An eyeball of 44 mm diameter in an animal figure sits with its centre 69 mm in front of a 4 mm steel bracket, which has a 6.1 mm hole on the eye's axis. This part holds the eyeball, which may be bored up to 16 mm deep from behind, and is also the axle for the eyelid, whose plastic sleeve has a 10.5 mm bore and rocks through 62° at each blink. The lid's pushrod can load it with 40 N sideways, 32 mm in front of the bracket. Rain may reach it, it gets no grease, and each figure has two: 40 a year.

The sleeve rubs on bare metal that may get wet, so the stem is turned from 303 stainless and left unpainted. Its 10 mm body gives the sleeve 0.5 mm of play on the diameter. It is 63 mm long: 47 mm between bracket and eyeball and 16 mm inside the eyeball.

A 6 mm pilot, 3.5 mm long, centres the stem in the bracket without standing through it. Then come a 4.4 mm relief groove and an M6 thread for a washer and nut. The side load makes 40 × 32 = 1,280 N mm. Over the shoulder's 5 mm radius, 256 N of clamping keeps it seated, which an M6 nut gives easily.

Two flats, 8 mm across, let a spanner hold the tip while the nut is tightened. The eyeball then covers them.

The part in CadQuery (millimetres):

```python
"""Eye stem, drawn upward from its tip in the eyeball at z = 0; the bracket's front is at z = 63.

A spanner holds it by its flats while the nut is tightened; then the eyeball covers them.
"""

import cadquery as cq

PLATE = 4
EYE_D = 44
EYE_STEM = 10
EYE_BACK = 69
EYE_THREAD = 6
EYE_FLATS = (8, 10)
LEAD_IN, EYE_PEG = 0.5, 16

front = EYE_BACK - EYE_D / 2 + EYE_PEG
groove = front + PLATE - 0.5
top = groove + 2 + 9.5

stem = (
    cq.Workplane("XZ")
    .polyline([
        (0, 0),
        (EYE_STEM / 2 - LEAD_IN, 0),
        (EYE_STEM / 2, LEAD_IN),
        (EYE_STEM / 2, front),
        (EYE_THREAD / 2, front),
        (EYE_THREAD / 2, groove),
        (4.4 / 2, groove),
        (4.4 / 2, groove + 2),
        (EYE_THREAD / 2, groove + 2),
        (EYE_THREAD / 2, top - LEAD_IN),
        (EYE_THREAD / 2 - LEAD_IN, top),
        (0, top),
    ])
    .close()
    .revolve(360, (0, 0), (0, 1))
)

flats = (
    cq.Workplane("XY")
    .rarray(1, EYE_FLATS[0] + EYE_STEM, 1, 2)
    .rect(EYE_STEM, EYE_STEM)
    .extrude(EYE_FLATS[1])
)

result = stem.cut(flats)
```
